- Lower pivot of the gas spring that holds a mower's hood open.
- It stands on the inner face of a 3 mm steel side wall, which has a 6.6 mm hole for an M6 screw from outside.
- The spring's eye is 10 mm thick with an 8.1 mm bore. Its middle runs 32 mm from the wall.
- The eye turns as the hood opens, and must come off without special tools.
- Spring force: up to 200 N, across the stud.
- Damp and dust under the hood.
- 300 a year.

The eye stands well off the wall, so the stud is a short cantilever and needs a broad foot. I turn it from C45 bar in one piece and zinc-plate it.

- A collar 16 mm across and 27 long fills the gap from wall to eye. The spring's moment is 200 × 32 = 6,400 N mm; over the 7.5 mm radius of the collar's chamfered foot that adds about 850 N to the screw, well within an M6.
- The pin is 7.96 mm, an easy fit in the eye.
- A groove 0.75 mm wide, 10.6 mm past the collar, takes a DIN 6799 clip. The eye keeps 0.6 mm of play, and the clip comes off with a screwdriver.
- The M6 thread is blind and 9 mm deep, so the wall needs only a plain hole.

The part in FreeCAD (millimetres):

```python
"""Wall stud."""

import FreeCAD as App
import Part
from FreeCAD import Vector

PITCH = {3: 0.5, 4: 0.7, 5: 0.8, 6: 1, 8: 1.25, 10: 1.5, 12: 1.75, 20: 1.5, 22: 1.5, 52: 1.5}
TAP_DRILL = {4: 3.3, 5: 4.2, 6: 5, 8: 6.8, 10: 8.5, 12: 10.2}
BODY_Y = 310
WALL_T = 3
INNER_Y = BODY_Y - WALL_T
STRUT_Y = 275
STUD_THREAD, EYE_T, EYE_PLAY, CLIP_GROOVE = 9, 10, 0.6, 0.75  # CLIP_GROOVE: for a DIN 6799 clip
WALL_STUD_L = INNER_Y - STRUT_Y - EYE_T / 2


def blind_thread(size, depth, mouth=0, way=-1):
    """The section of a tapped blind hole on the axis, from its mouth to the drill's point: corners (radius, z)."""
    core, drilled = TAP_DRILL[size] / 2, depth + 2 * PITCH[size]
    return [(r, mouth + way * z) for r, z in ((size / 2, 0), (size / 2, depth), (core, depth), (core, drilled), (0, drilled + 0.6 * core))]


length = WALL_STUD_L

groove = length + EYE_T + EYE_PLAY
corners = [*blind_thread(6, STUD_THREAD, way=1)[::-1], (7.5, 0), (8, 0.5), (8, length - 0.5), (7.5, length), (3.98, length), (3.98, groove), (3, groove),
           (3, groove + CLIP_GROOVE), (3.98, groove + CLIP_GROOVE), (3.98, groove + 2.5), (3.48, groove + 3), (0, groove + 3)]
points = [Vector(r, 0, z) for r, z in corners]
profile = Part.Face(Part.makePolygon(points + points[:1]))
stud = profile.revolve(Vector(0, 0, 0), Vector(0, 0, 1), 360)

result = stud
Part.show(result)
```
